Please design the pivot on which a drone's arm folds. It stands upright in a bracket and goes in from above.

Measured down from the bracket's top face: upper cheek 0 to 7 mm, the arm's two ears 8.1 to 18 mm and 38 to 47.9 mm, lower cheek 49 to 56 mm. All have 8 mm reamed holes in aluminium. A 1 mm spacer with an 8.3 mm bore lies between each cheek and its ear. Under the lower cheek sits a stack of disc springs, 18 mm outside and 8.2 mm bore. It must be held at 6.3 mm height, where it pushes with 2.2 kN, without anyone having to measure it at assembly. A dealer must be able to take the joint apart with a hex key from below.

Rotor lift puts up to 4.3 kN sideways on each cheek, in opposite directions. The joint is outdoors, wet with crop chemicals, and folds several times a day. Four per aircraft, 8,000 a year.

The pin has to carry shear, resist wear and set the spring height by itself. It is turned from 420 stainless, hardened, and ground to 7.95 mm for 0.05 mm of play in the holes.

A 13 mm head, 2.5 mm thick, rests on the upper cheek. Below the head the pin is 62.3 mm long: 56 mm of bracket plus 6.3 mm of springs. A large washer pulled against its end by an M5 screw therefore stops at the right height. The head's ring bears 2.2 kN on about 82 mm², or 27 MPa.

The M5 thread is 14 mm deep and reaches just past the lower cheek's face, so that shear plane is hollow. It has π/4 x (7.95² − 5²) = 30 mm², and 4.3 kN gives about 143 MPa. Local bending between arm and cheek is to be load-tested. A small chamfer leads the end in.

The head has a 4 mm hexagon socket, 3 mm deep, so that a second key can hold the pin from above while the screw is turned. A plain round head has nothing to hold it by: friction under the head and between springs and washer resists only about 0.15 x 2.2 kN x (5.3 + 4.3 mm) = 3.2 N·m, while an M5 screw is usually tightened to 4 or 5 N·m. Such a pin can turn with the screw, and the dealer can't undo it. The socket's last 0.5 mm lies in the shank, where 31 mm² of steel is left round it; 2.2 kN gives 71 MPa there.

One point is open. The brief asks for a key from below alone, and this pin needs a second one from above, so the lead engineer has to ask the buyer to agree to it. A 3 mm dowel in the bracket, with a notch in the head's rim, would do without the second key. But 7 mm from the pin's axis its hole leaves only 7 − 1.5 − 4 = 1.5 mm of aluminium beside the pivot hole, and the cheek could crack there under the rotor's load.

A grinding wheel can't finish a sharp corner under the head. The shank therefore has a relief groove there, 1 mm wide and 0.2 mm deep, so that the head lies flat on the cheek.

CAD program (CadQuery, mm):

```python
"""Hinge pin."""

import math
import cadquery as cq

FORK_H = 56
PIN_D = 7.95
PIN_HEAD_D = 13
PIN_HEAD_H = 2.5
PIN_THREAD = 5
PIN_TAP_DRILL = 4.2
RELIEF_W, RELIEF_DEPTH = 1, 0.2  # lets the grinding wheel run out under the head
KEY_AF, KEY_DEPTH = 4, 3  # socket for the key that holds the pin while its screw is turned
HINGE_SPRING_H = 6.3
HINGE_PIN_L = FORK_H + HINGE_SPRING_H


def pin_profile(d, length):
    return [(0, -length), (d / 2 - 0.3, -length), (d / 2, 0.5 - length), (d / 2, -RELIEF_W), (d / 2 - RELIEF_DEPTH, -RELIEF_W), (d / 2 - RELIEF_DEPTH, 0),
            (PIN_HEAD_D / 2, 0), (PIN_HEAD_D / 2, PIN_HEAD_H), (0, PIN_HEAD_H)]


result = (
    cq.Workplane("XZ")
    .polyline(pin_profile(PIN_D, HINGE_PIN_L))
    .close()
    .revolve(360, (0, 0, 0), (0, 1, 0))
    .faces("<Z")
    .workplane(origin=(0, 0, 0))
    .hole(PIN_THREAD, 14)
    .faces("<Z")
    .workplane(origin=(0, 0, 0))
    .hole(PIN_TAP_DRILL, 18)
    .faces(">Z")
    .workplane(origin=(0, 0, 0))
    .polygon(6, KEY_AF / math.cos(math.radians(30)))
    .cutBlind(-KEY_DEPTH)
)
```
